Wanted: the lid of a robot base's rear cover. The cover comes off backward in one piece while the laser scanner stays in place.

Take x backward from the machine's middle and y from the centreline. The cover's upright skin runs along y = ±285, across 45° corners from (320, 285) to (380, 225), and along x = 380, with 13.5 mm outside radii at the bends. The lid lies on it, flush outside. The side covers end at x = 284.

The scanner is 50 mm square, centred at x = 338, y = 0, and its window looks out just above the lid. A steel bridge supports the lid from below, with M4 threads at (315, ±102.8). Light bars 12.7 high hang under the lid's edge round both corners and need a surface to be glued to.

Nothing but low screw heads may rise above the lid. 100 a year.

The cover has to slide away past a scanner that stays put, so the opening cannot be a closed window. I cut a notch from the lid's inner edge, 54 mm wide and reaching x = 365. That leaves 2 mm round the scanner's sides and back, and a 15 mm strip that holds the two halves together at the tail.

The lid is a single flat piece, 570 x 94 mm, laser cut from 1.52 mm DC01. The bridge beneath carries it, so it needs no folded edge, which would also get in the way of the scanner or the light bars. It is stitch welded to the skin and powder coated with it.

The outline follows the skin's outer face round both corners, and the light bars are glued to its underside there. It begins at x = 286, clear of the side covers by 2 mm. Two 4.5 mm holes take the screws into the bridge.

CAD program (build123d, mm):

```python
"""Rear top."""

from math import radians, sin, tan
from types import SimpleNamespace as Sizes
from build123d import *

SPAR = 9.53
SHEET = 1.52
CLEAR = {2.5: 2.9, 3: 3.4, 4: 4.5, 5: 5.5, 6: 6.6, 8: 9}
LENGTH = 760
WIDTH = 570
CORNER = 60
END, SIDE, SEAM_X = LENGTH / 2, WIDTH / 2, 285
BASE_BEND = 12
SPAR_Y = 98
LID_SCREWS = [(315, s * (SPAR_Y + SPAR / 2)) for s in (-1, 1)]
REAR_SCANNER = Sizes(x=-338, side=50, corner=6, z=108, body=58, head_r=22, head=38, ears=34)
CUT = Mode.SUBTRACT


def outline(points, plane=Plane.XY):
    """A face inside the corners (u, v); a third number rounds that corner."""
    corners, edges, ends = [Vector(p[0], p[1]) for p in points], [], []
    for k, (corner, point) in enumerate(zip(corners, points)):
        radius = point[2] if len(point) > 2 else 0
        back, on = ((corners[n % len(corners)] - corner).normalized() for n in (k - 1, k + 1))
        half = radians(back.get_angle(on)) / 2
        start, stop = (corner + way * (radius / tan(half)) for way in (back, on))
        ends.append((start, stop))
        if radius:
            edges.append(Edge.make_three_point_arc(start, corner + (back + on).normalized() * (radius / sin(half) - radius), stop))
    edges += [Edge.make_line(a[1], b[0]) for a, b in zip(ends, ends[1:] + ends[:1]) if (a[1] - b[0]).length > 1e-6]
    face = Face(Wire.combine(edges)[0])
    return plane * (face if face.normal_at().Z > 0 else -face)


def rectangle(u0, u1, v0, v1, radius=0, plane=Plane.XY):
    return outline([(u0, v0, radius), (u1, v0, radius), (u1, v1, radius), (u0, v1, radius)], plane)


def both_sides(points):
    """The corners on the -v side, followed by their mirror images."""
    return points + [(p[0], -p[1], *p[2:]) for p in reversed(points)]


def level(z):
    return Plane.XY.offset(z)


def section(points):
    """Half the section of a round piece, as (radius, z)."""
    return outline(points, Plane.XZ)


def on_top(points, z):
    return [Pos(x, y, z) for x, y in points]


def block(x0, x1, y0, y1, z0, z1, radius=0, mode=Mode.ADD):
    extrude(rectangle(x0, x1, y0, y1, radius, level(z0)), z1 - z0, mode=mode)


def cutter(places, points, mode=CUT):
    """A round feature of that half section at each place."""
    shape = Solid.revolve(section(points), 360, Axis.Z)
    add([shape.moved(place) for place in places], mode=mode)


def rods(places, d, low, high, mode=Mode.ADD):
    cutter(places, [(0, low), (d / 2, low), (d / 2, high), (0, high)], mode)


def holes(places, d, depth):
    rods(places, d, -depth, 1, CUT)


def end_path(start_x, radius):
    """The skin round the +x end, from the near side to the far side."""
    return both_sides([(start_x, -SIDE), (END - CORNER, -SIDE, radius), (END, CORNER - SIDE, radius)])


def end_top(scanner):
    """The lid of an end cover, open round its scanner."""
    half = scanner.side / 2 + 2
    extrude(outline(end_path(SEAM_X + 1, BASE_BEND + SHEET)), SHEET)
    block(SEAM_X - 10, abs(scanner.x) + half, -half, half, 0, SHEET, 8, CUT)
    holes(on_top(LID_SCREWS, SHEET), CLEAR[4], SHEET)


with BuildPart() as top:
    end_top(REAR_SCANNER)

result = top.part
```
